Needed 450 times a year, this is the replaceable gripping skin of a soft robot finger, fitted and removed by hand. Measured from its foot, the finger is a wedge 34 mm deep and 87.5 mm long whose front and back each lean in 10°; it is 19.8 mm wide up to 12 mm and 13.6 mm at the tip, which is rounded to a radius of 4 mm at both corners seen from the front and about 1.9 mm seen from the side, with studs 0.4 mm high on the front, and a holder covers the lowest 12 mm. Behind its 2 mm front wall are open cells, divided by ribs 1.4 mm thick every 10.6 mm from 12 mm up, which stand 2.5 mm back from each side; the skin presses on eggs and fruit with up to 7 N, carries about 1 N of weight toward the tip, and must not stop the finger bending.

Soft silicone grips without marking, and it stretches enough to go on by hand.

- **Pad:** 3 mm thick over the studs, from 16 mm up, which clears the holder by 4 mm. Diamond grooves, 0.9 mm wide and 0.8 mm deep, break up its face.
- **Cap:** the skin closes round the fingertip only above 77 mm. Below that it is just the pad and a lip down each side, so the back wall and ribs stay free to bend.
- **Tabs:** six on each side reach 3.7 mm in behind the front wall. That is 1.2 mm past the ribs' edges, so when the load drags the skin toward the tip, each tab meets the next rib.
- **Process:** pressed between two open mould halves round a loose mandrel in the finger's form. The mandrel makes the closed pocket and the tabs' undercuts, and the rubber stretches off it.

The model, in CadQuery:

```python
"""Sleeve."""

from math import cos, radians, sin, tan
import cadquery as cq

ROOT_DEPTH, ROOT_H = 34, 12
FINGER_L, FINGER_SLOPE = 87.5, 10
FINGER_W, TIP_W, TIP_R = 19.8, 13.6, 4
FINGER_WALL = 2
CELLS = 7
RIB_PITCH = 10.6
RIB_INSET = 2.5  # the ribs are narrower than the walls by this on each side
STUD_H = 0.4
SLEEVE_T, PAD_T = 2.7, 3
SLEEVE_FROM, SLEEVE_CAP_FROM, SLEEVE_TO = 16, 77, 90.5
SLEEVE_EDGE_R = 0.9
TAB_FROM, TAB_L, TAB_T = 4, 5, 1.5
HOOK = RIB_INSET + 1.2  # the tabs reach in between the ribs, which keep the sleeve from sliding off the tip
GROOVE_PITCH, GROOVE_W, GROOVE_DEPTH, GROOVE_FROM = 9, 0.9, 0.8, 5.5
GROOVE_ROWS = 9
SLOPE = tan(radians(FINGER_SLOPE))


def finger_half(z):
    """Half the finger's depth at a height above its root."""
    return ROOT_DEPTH / 2 - z * SLOPE


def finger_width(z):
    return FINGER_W - (FINGER_W - TIP_W) * max(z - ROOT_H, 0) / (FINGER_L - ROOT_H)


def wedge(front, back, z0, top):
    """The finger's side view, grown by front and back, from z0 up to a round tip at top."""
    a = radians(FINGER_SLOPE)
    grow, shift = (front + back) / 2 / cos(a), (back - front) / 2 / cos(a)
    apex = (ROOT_DEPTH / 2 + grow) / SLOPE
    lean = sin(a)
    half = finger_half(z0) + grow
    r = (apex - top) * lean / (1 - lean)
    arc_z = top - r + r * lean
    return (
        cq.Workplane("XZ")
        .moveTo(shift - half, z0)
        .lineTo(shift + half, z0)
        .lineTo(shift + r * cos(a), arc_z)
        .threePointArc((shift, top), (shift - r * cos(a), arc_z))
        .close()
        .extrude(FINGER_W, both=True)
    )


def face_view(grow, top=SLEEVE_TO + 1):
    """The finger's width over its length, grown on both sides."""
    side = [(finger_width(z) / 2 + grow, z) for z in (0, ROOT_H, top)]
    return (
        cq.Workplane("YZ")
        .polyline(side + [(-y, z) for y, z in side[::-1]])
        .close()
        .extrude(ROOT_DEPTH, both=True)
    )


def round_tip_view(top):
    """The finger's own width, ending at top in two round corners."""
    return face_view(0, top).edges("|X and >Z").fillet(TIP_R)


def grip_plane(out=0):
    """The gripping face: x across it, y up its slope from the root, z out of it."""
    a = radians(FINGER_SLOPE)
    plane = cq.Plane(origin=(-ROOT_DEPTH / 2, 0, 0), xDir=(0, -1, 0), normal=(-cos(a), 0, sin(a)))
    return cq.Workplane(plane).workplane(offset=out)


def cell_half(z):
    return finger_half(z) - FINGER_WALL / cos(radians(FINGER_SLOPE))


def rib_z(i):
    return ROOT_H + i * RIB_PITCH


def lip(z, more=0):
    return (more - cell_half(z), z)


def sleeve_skin():
    """The sleeve's outside before it is opened."""
    return (
        wedge(STUD_H + PAD_T, SLEEVE_T, SLEEVE_FROM, SLEEVE_TO)
        .intersect(face_view(SLEEVE_T))
        .edges()
        .filter(lambda e: abs(e.Center().y) > 1 or e.Center().z < SLEEVE_FROM + 1)
        .fillet(SLEEVE_EDGE_R)
    )


def finger_form():
    """The room that the finger and its studs take in the sleeve."""
    return wedge(STUD_H, 0, 0, FINGER_L + STUD_H).intersect(round_tip_view(FINGER_L + 2 * STUD_H))


tabs = [(rib_z(i) + TAB_FROM, rib_z(i) + TAB_FROM + TAB_L) for i in range(CELLS - 1)]
pocket = finger_form()
between = face_view(-HOOK)
hooks = cq.Workplane("XZ")
for z0, z1 in tabs:
    hooks = hooks.polyline([lip(z0), lip(z0, TAB_T), lip(z1, TAB_T), lip(z1)]).close()
hooks = hooks.extrude(FINGER_W, both=True).cut(between)

# Below the cap only the pad and its two lips remain, with a tab at each cell
edge = [p for z0, z1 in tabs for p in (lip(z0), lip(z0, TAB_T), lip(z1, TAB_T), lip(z1))]
opening = (
    cq.Workplane("XZ")
    .polyline([lip(0), (ROOT_DEPTH, 0), (ROOT_DEPTH, SLEEVE_CAP_FROM), lip(SLEEVE_CAP_FROM), *edge[::-1]])
    .close()
    .extrude(FINGER_W, both=True)
)
sleeve = sleeve_skin().cut(opening)

# The finger's room; the tabs hook behind its gripping wall, each under a rib
sleeve = sleeve.cut(pocket.cut(hooks))

# Diamond grooves in the pad
rows = [(0, SLEEVE_FROM + GROOVE_FROM + i * GROOVE_PITCH) for i in range(-1, GROOVE_ROWS - 1)]
for turn in (45, -45):
    grooves = (
        cq.Sketch()
        .push(rows)
        .rect(2 * FINGER_W, GROOVE_W, turn)
        .reset()
        .push([(0, FINGER_L + FINGER_W / 2)])
        .rect(2 * FINGER_W, FINGER_W, mode="s")
        .reset()
    )
    sleeve = sleeve.cut(grip_plane(STUD_H + PAD_T).placeSketch(grooves).extrude(-GROOVE_DEPTH))

result = sleeve
```
